On a walking robot's knee, one side is driven and the other idles on this part. It also closes the back of the liquid-cooled knee drive. Take z outward from the inner face of the thigh plate.

- The plate is 2.5 mm thick with a 26.1 mm bore.
- The drive's back is at z = -2. It is an octagon 56.5 mm across flats, with eight M2.5 threads on a 58.6 mm circle, one at each corner in a lobe of 2.6 mm radius. A coolant channel on a 48.6 mm circle opens there, under a 1 mm gasket in a 0.8 mm deep seat. A 16 mm wide plug sits at the rim, from 20.75 mm out, and stands 1.2 mm proud of the back. Channel and gasket stop 45° to either side of it.
- The shin's bearing, 15 × 21 × 4 mm, starts at z = 4.5.
- Two rocker bearings, 15 × 24 × 5 mm, start at z = 9 and 15. Their inner rings, and the spacers between, must be clamped endways.

Two rods load the rocker with up to 1100 N at z = 24 and 590 N at z = 12.5. Coolant is water and glycol at 0.3 bar. Build 80 a year.

Sealing and carrying the leg are done by one 7075 piece, milled from the journal's side. The flange is then faced flat in soft jaws, because it presses the gasket down by 20% and meets the drive metal to metal. It is 2 mm thick, follows the drive's outline and takes all eight screws. A notch clears the plug.

A 34 mm hub centres the axle in the thigh plate. From it rises a 14.99 mm journal, a sliding fit, since the bearings' inner rings are clamped. It ends at z = 19.5, 0.5 mm short of the last bearing's outer face, so that a cap on an M4 screw squeezes the rings and not the journal. Each bearing may be 0.12 mm narrow, the three together 0.36 mm, which still leaves 0.14 mm. With a gap of only 0.1 mm, the cap could sit on the journal and leave the rings up to 0.26 mm loose.

At the journal's root the rods give 1100 × 19.5 + 590 × 8 = 26 N m, which is 79 MPa in a 15 mm section. The flange is the weak spot, and sets the hub's size. At its middle, z = -1, the rods give 1100 × 25 + 590 × 13.5 = 35.5 N m. As a 2 mm plate held at the screw circle, it would see 1.44 × 35500 / (29.3 × 2²) = 440 MPa round a 26 mm hub, the largest that passes a 26.1 mm bore, against a yield of about 500, and the notch would weaken it further. So the hub is 34 mm, and the thigh plate's designer is asked to open the bore to 34.1 mm. That must be agreed before the axle is made, as its hub does not enter a 26.1 mm bore. The factor 1.44 falls to 0.82, and the stress to about 250 MPa before the notch is counted. The notch, 16.5 mm wide, begins only 0.5 mm from the hub and takes 58° of the flange round it. A ring with that gap keeps 0.61 of its section modulus at worst, so the stress is about 250 / 0.61 = 410 MPa, still under yield. An 11 mm hollow lightens the hub from behind and stops at z = 3.5. Solid metal remains between it and the screw hole.

The part in FreeCAD (millimetres):

```python
"""Knee axle. z from the inside of the outer thigh plate. Its flange is the knee drive's lid, screwed metal to metal on the base."""

import math
import FreeCAD as App
import Part
from FreeCAD import Vector

LEAD_IN = 0.3  # chamfer on seats, spigots and shaft ends
PRESS = 0.02
BOND = 0.1
PITCH = {2: 0.4, 2.5: 0.45, 3: 0.5, 4: 0.7}
CLEAR = {2: 2.4, 2.5: 2.7, 3: 3.4, 4: 4.5}
BEARINGS = {"684": (4, 9, 4), "694": (4, 11, 4), "MR128": (8, 12, 3.5), "6800": (10, 19, 5), "6702": (15, 21, 4), "6802": (15, 24, 5), "6705": (25, 32, 4), "RAU3005": (30, 41, 5)}  # bore, outside, width
SLIDE_JOURNAL = {size: bore - PRESS / 2 for size, (bore, _, _) in BEARINGS.items()}  # g6, where the inner rings are clamped, or only rock under their load
CASE_FLATS, LOBE_CIRCLE, LOBE_R, LOBE_BLEND = 56.5, 58.6, 2.6, 4.2  # an octagon with a screw lobe on each corner
CASE_SCREW_ANGLES = (67.5, 112.5, 247.5, 292.5)
COVER_SCREW_ANGLES = (22.5, 157.5, 202.5, 337.5)
BACK_Z = -33
COVER = 2
DRIVE_LENGTH = COVER - BACK_Z
OUTPUT_Z = 4.5
RECESS_D = 41
SOCKET_SIZE = (16, 8.5, 5.2)
SHAFT_THREAD = 9
THIGH_HALF = DRIVE_LENGTH / 2
LEVER_X = 37.5
AXLE_HUB, AXLE_HOLLOW, AXLE_RING, AXLE_RING_THICK = 34, 11, 17, 0.5  # the hub is wide to spare the thin flange
AXLE_SHORT = 0.5  # the journal ends so far inside the last bearing, as three bearings may together be 0.36 narrow
AXLE_CAP_SPIGOT = (10, 2)
FORK_X = THIGH_HALF + OUTPUT_Z
CUP_PLAY = 0.25
CENTRE = [(0, 0)]


def polar(r, angle):
    return r * math.cos(math.radians(angle)), r * math.sin(math.radians(angle))


def on_circle(d, angles):
    return [polar(d / 2, a) for a in angles]


def spaced(count, first=0):
    return [first + 360 * k / count for k in range(count)]


def turn(p, angle):
    return App.Rotation(Vector(0, 0, 1), angle).multVec(p)


def face_of(runs):
    """A face bounded by lines (two points) and arcs (three points)."""
    return Part.Face(Part.Wire([Part.Arc(*run).toShape() if len(run) == 3 else Part.makeLine(*run) for run in runs]))


def panel(u0, u1, v0, v1, r, z0, z1):
    """A plate with its upright edges rounded by r."""
    plate = Part.makeBox(u1 - u0, v1 - v0, z1 - z0, Vector(u0, v0, z0))
    upright = [e for e in plate.Edges if e.BoundBox.XLength < 1e-3 and e.BoundBox.YLength < 1e-3]
    return plate.makeFillet(r, upright)


def turned(profile):
    """Revolves a half section (r, z) about the z axis."""
    points = [Vector(r, 0, z) for r, z in profile]
    return Part.Face(Part.makePolygon(points + points[:1])).revolve(Vector(0, 0, 0), Vector(0, 0, 1), 360)


def boss(d, z0, z1):
    return Part.makeCylinder(d / 2, z1 - z0, Vector(0, 0, z0))


def hole(d, z0, z1, at=CENTRE):
    return [Part.makeCylinder(d / 2, z1 - z0, Vector(x, y, z0)) for x, y in at]


def spigot(d, root, tip):
    """A boss with a lead-in at its tip."""
    return turned([(0, root), (d / 2, root), (d / 2, tip - LEAD_IN), (d / 2 - LEAD_IN, tip), (0, tip)])


def tapped(d, mouth, end):
    """A blind thread, drilled three pitches deeper."""
    drill = d - PITCH[d]
    floor = end - 3 * PITCH[d]
    return turned([(0, mouth), (d / 2, mouth), (d / 2, end), (drill / 2, end), (drill / 2, floor), (0, floor - drill / 2 * math.tan(math.radians(20)))])


def case_outline(z):
    """The drive's octagon, with each lobe blended into the flats."""
    lobe_u, lobe_v = polar(LOBE_CIRCLE / 2, 22.5)
    blend_u = CASE_FLATS / 2 + LOBE_BLEND
    blend_v = lobe_v - math.sqrt((LOBE_R + LOBE_BLEND) ** 2 - (blend_u - lobe_u) ** 2)
    blend, lobe = Vector(blend_u, blend_v, z), Vector(lobe_u, lobe_v, z)
    foot = Vector(CASE_FLATS / 2, blend_v, z)
    flank = lobe + (blend - lobe).normalize() * LOBE_R
    hollow = blend + ((foot + flank) * 0.5 - blend).normalize() * LOBE_BLEND
    crest = Vector(*polar(LOBE_CIRCLE / 2 + LOBE_R, 22.5), z)
    flip = lambda p: Vector(p.x, -p.y, p.z)
    past = lambda p: turn(flip(p), 45)
    side = [[flip(foot), foot], [foot, hollow, flank], [flank, crest, past(flank)], [past(flank), past(hollow), past(foot)]]
    return face_of([[turn(p, a) for p in run] for a in spaced(8) for run in side])


CASE_SCREWS, COVER_SCREWS = on_circle(LOBE_CIRCLE, CASE_SCREW_ANGLES), on_circle(LOBE_CIRCLE, COVER_SCREW_ANGLES)

shoulder, end, (recess_d, recess) = FORK_X - THIGH_HALF, LEVER_X - AXLE_SHORT - THIGH_HALF, AXLE_CAP_SPIGOT

axle = case_outline(-COVER).extrude(Vector(0, 0, COVER))
axle = axle.multiFuse([
    spigot(AXLE_HUB, 0, shoulder - AXLE_RING_THICK),
    boss(AXLE_RING, 0, shoulder),
    spigot(SLIDE_JOURNAL["6802"], 0, end),
]).removeSplitter()

axle = axle.cut(panel(-SOCKET_SIZE[0] / 2 - CUP_PLAY, SOCKET_SIZE[0] / 2 + CUP_PLAY, RECESS_D / 2 - 3, CASE_FLATS, 3.2, -COVER, 0))
axle = axle.cut(hole(AXLE_HOLLOW, -COVER, shoulder - 1))
axle = axle.cut(hole(recess_d + BOND, end - recess - 0.2, end))
axle = axle.cut(tapped(4, end - recess - 0.2, end - recess - SHAFT_THREAD))
axle = axle.cut(hole(CLEAR[2.5], -COVER, 0, COVER_SCREWS + CASE_SCREWS))

result = axle.removeSplitter()
Part.show(result)
```
